The damper of a prosthetic knee pushes on the knee head through this pivot.

From the leg's mid-plane:
- The damper's eye is 12 mm wide and has a lined bush with an 8 mm bore.
- It sits between two steel lugs, whose faces are at 6.2 and 15 mm on each side.
- The lugs are bored 8 mm from one outer face to 8.8 mm beyond the mid-plane. From there to the other outer face the hole is tapped M5.
- The shin's walls pass 21 mm from the mid-plane on both sides. With the knee straight, the pivot lies behind their edges, and the way in from the side is open.
- Load: 5.9 kN across the axis, while the eye swings.
- It goes in from one side with a hex key, and must come out for service.
- Sweat and damp; 400 a year.

Load belongs on a plain journal and not on a thread. The journal is 7.97 mm across and 23.8 mm long, so it passes through the near lug and the eye and enters the far lug by 2.6 mm. Each lug takes 2.95 kN. That is 59 MPa in shear, and about 170 MPa of pressure on the short seat in the far lug, which steel stands.

The M5 end only keeps the bolt in. It goes in with medium thread-lock, as the swinging eye could otherwise unscrew it; a hex key still gets it out. A 1.2 mm relief separates it from the journal, and its tip ends flush with the far lug.

The flat head is 11 mm wide and 1.6 mm high. It reaches 16.6 mm from the mid-plane and clears the passing wall. A 4 mm hexagon is sunk 3 mm, through the head into the journal. Stainless 420 can be hardened for the lined bush and resists sweat. The bolt is turned from bar.

CAD program (FreeCAD, mm):

```python
"""Clevis bolt."""

import math
import FreeCAD as App
import Part
from FreeCAD import Vector

DOWN = Vector(0, 0, -1)
EDGE = 0.4  # broken edges and lead-ins
RUNNING = 0.03  # comes off a shaft that turns or slides
FORK_HALF = 15
PIN_D, PIN_HEX = 8, 4
PIN_THREAD = 5
PIN_RELIEF = 1.2
PIN_END_L = 6.2
CLEVIS_HEAD_D, CLEVIS_JOURNAL = 11, 2 * FORK_HALF - PIN_END_L


def half_section(points):
    """The half section of a turned piece, from (radius, z) corners."""
    corners = [Vector(r, 0, z) for r, z in points]
    return Part.Face(Part.makePolygon(corners + corners[:1]))


PIN_HEAD_H, PIN_SOCKET = 1.6, 3


def pin_section(head, journal):
    """A flat-headed pivot pin with a threaded end; z = 0 is under its head."""
    r, tip, neck, end = (PIN_D - RUNNING) / 2, PIN_THREAD / 2, PIN_THREAD / 2 - 0.6, -journal - PIN_END_L
    return [(0, end), (tip - 0.5, end), (tip, end + 0.5), (tip, -journal - PIN_RELIEF), (neck, -journal - PIN_RELIEF), (neck, -journal), (r - EDGE, -journal), (r, EDGE - journal),
            (r, 0), (head / 2, 0), (head / 2, PIN_HEAD_H - 0.6), (head / 2 - 0.6, PIN_HEAD_H), (0, PIN_HEAD_H)]


head = CLEVIS_HEAD_D
journal = CLEVIS_JOURNAL

pin = half_section(pin_section(head, journal)).revolve(Vector(0, 0, 0), Vector(0, 0, 1), 360)

hex_r = PIN_HEX / 2 / math.cos(math.radians(30))
corners = [Vector(hex_r * math.cos(math.radians(60 * i)), hex_r * math.sin(math.radians(60 * i)), PIN_HEAD_H) for i in range(6)]
socket = Part.Face(Part.makePolygon(corners + corners[:1])).extrude(DOWN * PIN_SOCKET)
pin = pin.cut(socket)
pin = pin.cut(Part.makeCylinder((PIN_HEX + 0.1) / 2, PIN_SOCKET + 1, Vector(0, 0, PIN_HEAD_H), DOWN))

result = pin.removeSplitter()
Part.show(result)
```
